- Four of these carry a robotic mower's floating body on its sealed box: 160,000 a year.
- Datum: the box's roof, z 0, on the post's axis; mm.
- Below: a blind well, 28 deep and about 20 across. A screwed cap closes it, with a guide bore of 10.65 from z −17 to 8.
- The post must rise 6 and then stop against the cap's lower end.
- Two of the four are pushed down by a coil spring, 16.6 outside and 14.6 inside, and carry a 10 × 3 magnet at the bottom, read by a sensor under the well. All four come from one tool.
- Above: a rubber bell snaps over a head 10 across, centred at z 19, and grips under it at z 18 round a 7.2 neck.
- Load: the mower weighs 7.3 kg; carried askew, it may hang on just two posts, 36 N each.
- Damp, some grit, no grease.

It slides dry in a plastic bore, so the post is acetal: low friction, and little swelling in the damp. Moulding suits 160,000 a year.

The shank is 10.4 mm, which leaves 0.25 mm in the guide. The foot is 18.6 mm across and 5 mm high. It rests on the well's floor, seats the spring, and meets the cap after 23 − 17 = 6 mm of lift.

The head's upper side is a tapered dome, so the bell pushes on easily. Its underside is almost flat and overhangs the neck by about 1.4 mm, so the bell holds when the mower is lifted. 36 N is a light load for that neck.

A narrow bore runs up from the foot and keeps the section even; the top stays closed. At the bottom it opens into a pocket where the magnet snaps in behind a small lip. Posts without a magnet simply leave the pocket empty.

CAD program (FreeCAD, mm):

```python
"""Post. Lifted by its body, the mower hangs on the ledges under the four heads. The front posts carry a magnet, which snaps in behind a lip."""

import FreeCAD as App
import Part
from FreeCAD import Vector

POST_DEEP = 28
POST_D = 10.4
POST_FOOT = (18.6, 5)
BALL_Z = 19
NECK_R = 3.6
NECK_Z = 10
LEDGE_Z = BALL_Z - 1
MAGNET, MAGNET_LIP = (10, 3), 0.8


def ledge(z):
    """The underside of the post's head in section, from the neck out to the ball."""
    return (NECK_R, z - 0.1), (4.6, z), (4.95, BALL_Z - 0.7)


foot, seat, grip = POST_FOOT[1] - POST_DEEP, MAGNET_LIP - POST_DEEP, MAGNET[0] / 2 - 0.02
section = [(1.4, BALL_Z + 4.8), (0, BALL_Z + 4.8), (0, BALL_Z + 2), (1.8, BALL_Z + 2), (2.4, seat + MAGNET[1]), (grip, seat + MAGNET[1]), (grip, seat), (grip - 0.24, seat - 0.1), (grip - 0.24, seat - 0.3),
           (grip + 0.1, -POST_DEEP), (POST_FOOT[0] / 2, -POST_DEEP),
           (POST_FOOT[0] / 2, foot - 1.5), (POST_FOOT[0] / 2 - 0.3, foot), (POST_D / 2, foot), (POST_D / 2, NECK_Z - 2), (NECK_R, NECK_Z), *ledge(LEDGE_Z)]
points = [Vector(x, 0, z) for x, z in section]
outline = Part.makePolygon(points)
ball = Part.Arc(points[-1], Vector(5, 0, BALL_Z), points[0]).toShape()
profile = Part.Face(Part.Wire(outline.Edges + [ball]))
post = profile.revolve(Vector(0, 0, 0), Vector(0, 0, 1), 360)

result = Part.makeSolid(post.Shells[0])
Part.show(result)
```
